Please design the short rail that ties front and rear posts together at the end of a welded outdoor cabinet. The posts are 40 mm square, with 500 mm clear between them.

A fan of 11.4 kg hangs outside on two of these rails, one 340 mm above the other. Its centre of mass is 266 mm out from the wall. On each rail, two M8 bolts enter horizontally from outside, at 115 and 320 mm from the rail's wheel-side end, at mid-height. Assume that someone also leans on the fan with 500 N. There is no access behind for a nut.

In one of the four places an 8 mm cable passes straight through at 408 mm, in a bush that needs a 14 mm hole. All four rails should be interchangeable. That makes 80 a year.

With a person leaning on the fan, the moment is 611 N × 266 mm = 163 N m. Shared over 340 mm, it pulls on one rail with about 480 N. A 40 × 40 × 2 mm S235 tube, sawn to 500 mm, fits flush between the posts and welds all round.

Its 2 mm wall holds less than two turns of an M8 thread. So two 14 mm holes go right through both walls, for tapped round inserts that are welded in. The bolts then need no nut, and tightening them can't crush the tube.

Even if the inserts added nothing, 480 N at mid-span gives 60 N m over about 2,460 mm³, or 24 MPa.

The cable's hole is also 14 mm and goes right through. Drilling it in every rail keeps one part and one jig. The rail is powder coated with the welded frame.

The model, in build123d:

```python
"""End rail, about its middle. x runs from the rear, wheel-side end to the front, and z is up.

BLOWER_FEET_X and FAN_LEAD_X count from the rear face of the rear post, 40 mm before the rail's end.
"""

from build123d import *

PY = (0, 1, 0)
CUT = Mode.SUBTRACT
DEPTH = 580
TUBE = 40
TUBE_WALL = 2
TUBE_R = 4
FAN_LEAD_HOLE = 14
INSERT_D = {8: 14, 12: 20}
FAN_LEAD_X = 448
BLOWER_FEET_X = (155, 360)


def bore(d, starts, way, depth):
    add([Solid.make_cylinder(d / 2, depth, Plane(start, z_dir=way)) for start in starts], mode=CUT)


def tube(axis, length, w=TUBE, h=TUBE):
    """Hollow section about the origin; w lies along the axis that follows its own."""
    with BuildSketch({"X": Plane.YZ, "Y": Plane.ZX, "Z": Plane.XY}[axis]) as section:
        RectangleRounded(w, h, TUBE_R)
        RectangleRounded(w - 2 * TUBE_WALL, h - 2 * TUBE_WALL, TUBE_R - TUBE_WALL, mode=CUT)
    extrude(section.sketch, length / 2, both=True)


HALF = TUBE / 2

with BuildPart() as rail:
    tube("X", DEPTH - 2 * TUBE)
    bore(INSERT_D[8], [(x - DEPTH / 2, -HALF, 0) for x in BLOWER_FEET_X], PY, TUBE)
    bore(FAN_LEAD_HOLE, [(FAN_LEAD_X - DEPTH / 2, -HALF, 0)], PY, TUBE)

result = rail.part
```
